A vehicle's drive column swivels 90 degrees each way and also moves 20 mm down and 30 mm up on its spring, and this rod must pass the swivel angle alone to a fixed hollow-shaft sensor. Heights count from the floor of the column's pocket in its normal position: the rod stands there on an M6 stud that enters it by 10 mm, runs up inside a spring with a 23 mm bore and bearings with a 20 mm bore, passes through a 14 mm hole in the fixed plate under the sensor, and drives the sensor, whose 10 mm hexagon bore ends 265 mm up. The sensor's torque is negligible, the place is dry and covered, and 200 rods are needed a year.

The rod has to turn the sensor and slide through it, and the sensor's bore is a 10 mm hexagon. Bright hexagon bar already has that shape and a smooth surface, so I use it as drawn, in free-cutting steel. A round rod would need six flats milled along its whole travel.

The length comes from the lowest position. With the column 20 mm down, the rod must still fill the bore up to 265 mm, and I add 2 mm, so it is sawn a little over and faced at the foot to 287 mm. The foot is tapped M6, 12 mm deep, for the stud. Across its corners the bar measures 11.5 mm, which leaves about 4 mm on each side in the bearings' bores and 1.2 mm in the plate's hole, so it touches nothing on the way up. That needs the faced foot: 0.1 mm out of square there would lean the rod by about 2 mm at the plate.

The part in FreeCAD (millimetres):

```python
"""Sensor rod."""

import math

import FreeCAD as App
import Part
from FreeCAD import Vector

PLATE = 8
POCKET_Z = 143
DROP = 20
PILLAR_TOP = 380
SPRING_PLATE_TOP = PILLAR_TOP + PLATE
HEX_ROD = 10
ENCODER_H = 20
PITCH = {3: 0.5, 4: 0.7, 5: 0.8, 6: 1, 8: 1.25, 10: 1.5, 12: 1}    # M12 is a fine thread, the others are coarse


def tapped(d, depth):
    """A blind tapped hole: the thread, three pitches of core hole and the drill's point."""
    core, deep = round(d - PITCH[d] + 0.01, 1), depth + 3 * PITCH[d]
    thread = Part.makeCylinder(d / 2, depth)
    core_hole = Part.makeCylinder(core / 2, deep - depth, Vector(0, 0, depth))
    point = Part.makeCone(core / 2, 0, 0.3 * core, Vector(0, 0, deep))
    return thread.multiFuse([core_hole, point])


corner = HEX_ROD / 2 / math.cos(math.radians(30))
points = [Vector(corner * math.cos(math.radians(60 * i)), corner * math.sin(math.radians(60 * i)), 0) for i in range(6)]
hexagon = Part.Face(Part.makePolygon(points + points[:1]))
rod = hexagon.extrude(Vector(0, 0, SPRING_PLATE_TOP + ENCODER_H + DROP + 2 - POCKET_Z))

result = rod.cut(tapped(6, 12))
Part.show(result)
```
